A drone's camera, about 15 g, hangs from this plate and is tilted by hand from 5 degrees up to 60 down, where it must stop and stay put. The datum is the centre of the plate's upper face: rubber dampers with 6 mm necks, grooved for 1.2 mm of plate, are centred 20.5 mm ahead or behind and 20.5 mm to either side, and the tilt axis runs crosswise 15 mm behind and 5.4 mm below. On that axis sits the camera's lug, 3 mm thick, with a rubber washer that stands 0.45 mm out of one side and wants squeezing by 0.2 mm, on a 1.7 x 10 mm tapping screw; the lug's nose meets the plate's underside at the upper end, and the camera's roof swings up behind the axis at the lower end. When level, that roof passes 2.95 mm below the axis, falls 1.5 degrees to the rear and ends 4.2 mm behind the axis in a 1.3 mm round. 100,000 a year.

The plate has to stay stiff at 1.2 mm and hold a screw thread, so I mould it in glass-filled PA6. Four ribbed arms, 6 mm wide, lead to eyes with 6 mm holes for the dampers.

Behind the centre two ears form a fork, 3.25 mm wide. That leaves 0.25 mm beside the lug, so the washer is squeezed by the 0.2 mm it wants. The ear under the screw's head is 1.6 mm thick with a clearance hole. The other is 4.8 mm thick with a 1.35 mm pilot, which gives the thread its length. A chamfer at the fork's mouth leads lug and washer in.

The ears' backs are raked at 57 degrees and stop the camera's roof at 60 degrees down. The flat underside stops the lug's nose at the other end.

A hollow tray, 17 x 16 mm, deepens the middle of the plate, and two low ribs stand beside it on top.

The part in CadQuery (millimetres):

```python
"""Lower plate. The origin lies 38.6 mm above the centre of the plate's upper face; x points to the rear and z up."""

import math
import cadquery as cq

WALL = 0.9
DRAFT, BORE_DRAFT = 1, 0.75
PILOT_D = 1.35
CLEAR_D = 1.9
ARM_ANGLES = (135, 45, -45, -135)
DAMPER_XY = 20.5
DAMPER_Z = -34.8
DAMPER_H = 7.6
DAMPER_NECK = 6
DAMPERS = [(x, y) for x in (-DAMPER_XY, DAMPER_XY) for y in (-DAMPER_XY, DAMPER_XY)]
PLATE_T, EYE_D, SPOKE_W, SPOKE_RIB = 1.2, 11.4, 6, 0.9
LOWER_PLATE_Z = DAMPER_Z - DAMPER_H / 2 - PLATE_T
TRAY_X, TRAY_L, TRAY_W, TRAY_Z = -2.5, 17, 16, -43.2
PIVOT = cq.Vector(15, 0, -44)
LUG_T = 3
EAR_R = 2.85
EAR_T = 1.6
NUT_EAR_T = 4.8
EAR_RAKE = 57
RING_GAP = 0.25
HEAD_EAR_Y, NUT_EAR_Y = -LUG_T / 2 - RING_GAP - EAR_T, LUG_T / 2 + NUT_EAR_T


def tan(angle):
    return math.tan(math.radians(angle))


def on_ear(angle):
    """A point on the ears' round end, from the pivot."""
    return EAR_R * math.cos(math.radians(angle)), EAR_R * math.sin(math.radians(angle))


def block(xs, ys, zs):
    return cq.Workplane("XY", origin=(min(xs), min(ys), min(zs))).box(
        *(abs(b - a) for a, b in (xs, ys, zs)), centered=False
    )


def rib(xs, ys, root, tip, draft=BORE_DRAFT):
    """A drafted wall along z that spans xs and ys at its tip."""
    grow = 2 * abs(tip - root) * tan(draft)
    length, width = abs(xs[1] - xs[0]), abs(ys[1] - ys[0])
    return (
        cq.Workplane("XY", origin=(sum(xs) / 2, sum(ys) / 2, root))
        .rect(length + grow, width + grow)
        .workplane(offset=tip - root)
        .rect(length, width)
        .loft(ruled=True)
    )


def spider(z):
    """A plate with four arms, each ending in an eye for a damper."""
    base = cq.Workplane("XY", origin=(0, 0, z))
    body = base.rect(26, 24).extrude(PLATE_T)
    arm = cq.Workplane("XY", origin=(0, 0, z)).rect(2 * math.sqrt(2) * DAMPER_XY, SPOKE_W).extrude(PLATE_T)
    for angle in (45, -45):
        body = body.union(arm.rotate((0, 0, 0), (0, 0, 1), angle))
    eyes = cq.Workplane("XY", origin=(0, 0, z)).pushPoints(DAMPERS).circle(EYE_D / 2).extrude(PLATE_T)
    necks = cq.Workplane("XY", origin=(0, 0, z)).pushPoints(DAMPERS).circle(DAMPER_NECK / 2).extrude(PLATE_T)
    return body.union(eyes).cut(necks)


def spoke_rib(face, way):
    """It thickens an arm as far as the eye, on the plate's underside, away from the damper's body."""
    return rib(
        (12.5, math.sqrt(2) * DAMPER_XY - EYE_D / 2),
        (0.1 - SPOKE_W / 2, SPOKE_W / 2 - 0.1),
        face - way * 0.3,
        face + way * SPOKE_RIB,
        DRAFT,
    )


def tray_form(inset, top):
    outline = cq.Sketch().rect(TRAY_L - 2 * inset, TRAY_W - 2 * inset).vertices().fillet(2 - inset)
    return (
        cq.Workplane("XY", origin=(TRAY_X, 0, TRAY_Z + inset))
        .placeSketch(outline)
        .extrude(top - TRAY_Z - inset, taper=-3)
    )


top, high = LOWER_PLATE_Z + PLATE_T, LOWER_PLATE_Z - PIVOT.z
heel = on_ear(EAR_RAKE - 90)
rear = heel[0] + (high - heel[1]) / tan(EAR_RAKE)

# their raked backs stop the camera
ears = (
    cq.Workplane("XZ", origin=PIVOT.toTuple())
    .moveTo(*heel)
    .lineTo(rear, high)
    .lineTo(-5, high)
    .lineTo(*on_ear(200))
    .threePointArc((0, -EAR_R), heel)
    .close()
    .extrude(NUT_EAR_Y + 1, both=True)
    .intersect(rib((0, 30), (HEAD_EAR_Y + 0.03, NUT_EAR_Y), top, PIVOT.z - 3, 0.6))
    .cut(rib((0, 30), (0.04 - LUG_T / 2 - RING_GAP, LUG_T / 2 - 0.04), PIVOT.z - 3, top, 0.6))
    .cut(rib((0, 30), (-LUG_T / 2 - RING_GAP, LUG_T / 2), PIVOT.z - 3, PIVOT.z - 2, 30))  # lead-in for lug and washer
)

plate = spider(LOWER_PLATE_Z)
for angle in ARM_ANGLES:
    plate = plate.union(spoke_rib(LOWER_PLATE_Z, -1).rotate((0, 0, 0), (0, 0, 1), angle))
plate = plate.union(
    block((0, PIVOT.x + rear), (HEAD_EAR_Y - 0.5, NUT_EAR_Y + 0.5), (LOWER_PLATE_Z, top))
).union(tray_form(0, top))
for side in (-1, 1):
    plate = plate.union(rib((-1, 11), (side * 10.9, side * 11.8), top - 0.5, top + 3, DRAFT))

clearance = cq.Workplane("XZ", origin=PIVOT.toTuple()).circle(CLEAR_D / 2).extrude(6)
pilot = cq.Workplane("XZ", origin=PIVOT.toTuple()).circle(PILOT_D / 2).extrude(-(NUT_EAR_Y + 0.5))
plate = plate.cut(tray_form(WALL, top + 1)).union(ears).cut(clearance).cut(pilot)

result = plate
```
